- What it does: frames the camera lens in a ball-shaped face, carries the clear window in front of it, and backs a foam seal.
- All positions in mm along the line of sight from the ball's centre.
- Face shell: radius 36.5 outside, 35 inside, with a round 11.5 hole. The piece is fitted from behind.
- Lens: front barrel 7 across, ending at 34.3; shoulder 9.5 across at 32.3.
- Window: a disc 9 across and 0.5 thick, put in from the front. It must not touch the lens, and should be spared scratches.
- Foam ring: 13.5 outside, 7.2 inside, 1.5 thick; to be squeezed to 1.0 on the lens shoulder against dust and lamp glare.
- No load but a paw or a nose. 50,000 a year.

The foam fixes the back: 1.0 in front of the lens shoulder puts it at 33.3. The shell fixes the front, a cap of the same 36.5 ball. Between them I shape a small ABS ring, moulded along the line of sight with no slides.

It is 11.4 across in the 11.5 hole. Behind the shell a flange widens to 13.1, about 1 thick at its edge, so the ring cannot come out forwards, and there is a surface for the glue that takes a push from outside. The same flange gives the foam nearly its full width.

The bore is 7.8, which leaves 0.4 round the lens barrel. In front of it a seat at 35.2 takes the window, 0.9 ahead of the lens. The window's face ends at 35.7, half a millimetre below the rim, so the rim meets the floor or a table first. The recess opens outward at 15 degrees.

The model, in CadQuery:

```python
"""Lens bezel."""

import math
import cadquery as cq

face_r = 36.5
face_in_r = 35
lens_bezel_d = 11.5
lens_bezel_bore_d = 7.8
window_d = 9
window_z = 35.2
bezel_back_z = 33.3

back = cq.Workplane("XY", origin=(0, 0, bezel_back_z))

barrel = back.circle((lens_bezel_d - 0.1) / 2).extrude(4).intersect(cq.Workplane("XY").sphere(face_r))
flange = back.circle((lens_bezel_d + 1.6) / 2).extrude(3).intersect(cq.Workplane("XY").sphere(face_in_r))

bore = back.circle(lens_bezel_bore_d / 2).extrude(4)
window_r = (window_d + 0.2) / 2
window = cq.Workplane(
    obj=cq.Solid.makeCone(
        window_r, window_r + 2 * math.tan(math.radians(15)), 2, cq.Vector(0, 0, window_z), cq.Vector(0, 0, 1)
    )
)

bezel = barrel.union(flange).cut(bore).cut(window)

result = bezel
```
